When a disconnector's arm has swung open, an earthing blade rises and grips a copper tab under it. Clamp halves, used in pairs, fix that tab to the arm; this brief is for one half.

- The arm is a tinned copper tube, Ø40 with a 4 mm wall. Its axis is the datum.
- The tab hangs radially from one half of each pair. It is 30 mm wide across the tube and 8 mm thick along it, and its top will be shaped to suit.
- The tab's angle round the tube is set at assembly, and must then stay.
- Closing the blade pushes the tab sideways with about 25 N, up to 90 mm from the axis.
- A fault sends 20 kA for 4 s, 50 kA peak, from the tab into the tube.
- The blade's jaws come within 40 mm of the axis on the tab's side.
- Rain and frost.
- Three pairs per switch: 1,800 halves a year.

The clamp is part of the fault path, so it is copper like the tube and the tab. One shape serves as both halves: a 3 mm strip, 25 mm wide, laser-cut and bent to a saddle. No tooling is needed, and the tab can be brazed straight to the outside of one.

The saddle follows the tube through 124°. That is 43 × 25 = about 1,080 mm² of contact, or 18.5 A/mm² at 20 kA. Under the tab the current only has to cross 3 mm of copper.

Flat ears on both sides take M6 bolts, 32 mm from the middle. The ears of a pair start 3 mm apart, so tightening grips the tube first. They don't stay apart: copper softened by brazing bends at about 0.7 kN a bolt, and an M6 bolt at its usual torque pulls about 9 kN. The ears then meet, and most of the further pull goes into the opposite ear. The grip that is left still holds the tab's angle: 4 × 700 N × 0.15 friction × 20 mm = 8.4 N m, against 25 N × 90 mm = 2.3 N m from the blade. With the bolts slack, the pair can be turned to the tab's angle. The crown stands 23 mm from the axis, 17 mm clear of the jaws.

The halves are tinned, as the tube is, to keep the joint sound outdoors. The half that carries the tab is tinned only after brazing, because that heat would spoil the tin.

The model, in CadQuery:

```python
"""Tab clamp."""

from math import cos, radians, sin
import cadquery as cq

CLEAR = {4: 4.5, 5: 5.5, 6: 6.6, 8: 9, 10: 11, 12: 14, 16: 18}  # clearance holes
ARM_D = 40
CLAMP_T = 3
TAB_CLAMP_W, TAB_CLAMP_SPAN, TAB_CLAMP_EAR, TAB_CLAMP_WRAP, TAB_BOLT_Y = 25, 78, 1.5, 124, 32

d = ARM_D
t = CLAMP_T
ear = TAB_CLAMP_EAR
wrap = TAB_CLAMP_WRAP
span = TAB_CLAMP_SPAN
width = TAB_CLAMP_W
holes = [(s * TAB_BOLT_Y, 0) for s in (-1, 1)]
hole_d = CLEAR[6]
knee = CLAMP_T

# The legs run tangent from the arc around the arm to the knees.
nx, nz = sin(radians(wrap / 2)), cos(radians(wrap / 2))
r_in, r_out = d / 2, d / 2 + t
knee_z = ear + t + knee
knee_x = (r_out + knee - knee_z * nz) / nx
under_x, under_z = knee_x - (knee + t) * nx, knee_z - (knee + t) * nz
over_x, over_z = knee_x - knee * nx, knee_z - knee * nz

result = (
    cq.Workplane("XZ")
    # underside, left to right
    .moveTo(-span / 2, ear)
    .lineTo(-knee_x, ear)
    .tangentArcPoint((-under_x, under_z), relative=False)
    .lineTo(-r_in * nx, r_in * nz)
    .tangentArcPoint((r_in * nx, r_in * nz), relative=False)
    .lineTo(under_x, under_z)
    .tangentArcPoint((knee_x, ear), relative=False)
    .lineTo(span / 2, ear)
    # top side, right to left
    .lineTo(span / 2, ear + t)
    .lineTo(knee_x, ear + t)
    .tangentArcPoint((over_x, over_z), relative=False)
    .lineTo(r_out * nx, r_out * nz)
    .tangentArcPoint((-r_out * nx, r_out * nz), relative=False)
    .lineTo(-over_x, over_z)
    .tangentArcPoint((-knee_x, ear + t), relative=False)
    .lineTo(-span / 2, ear + t)
    .close()
    .extrude(width / 2, both=True)
    .cut(cq.Workplane("XY").pushPoints(holes).circle(hole_d / 2).extrude(d))
)
```
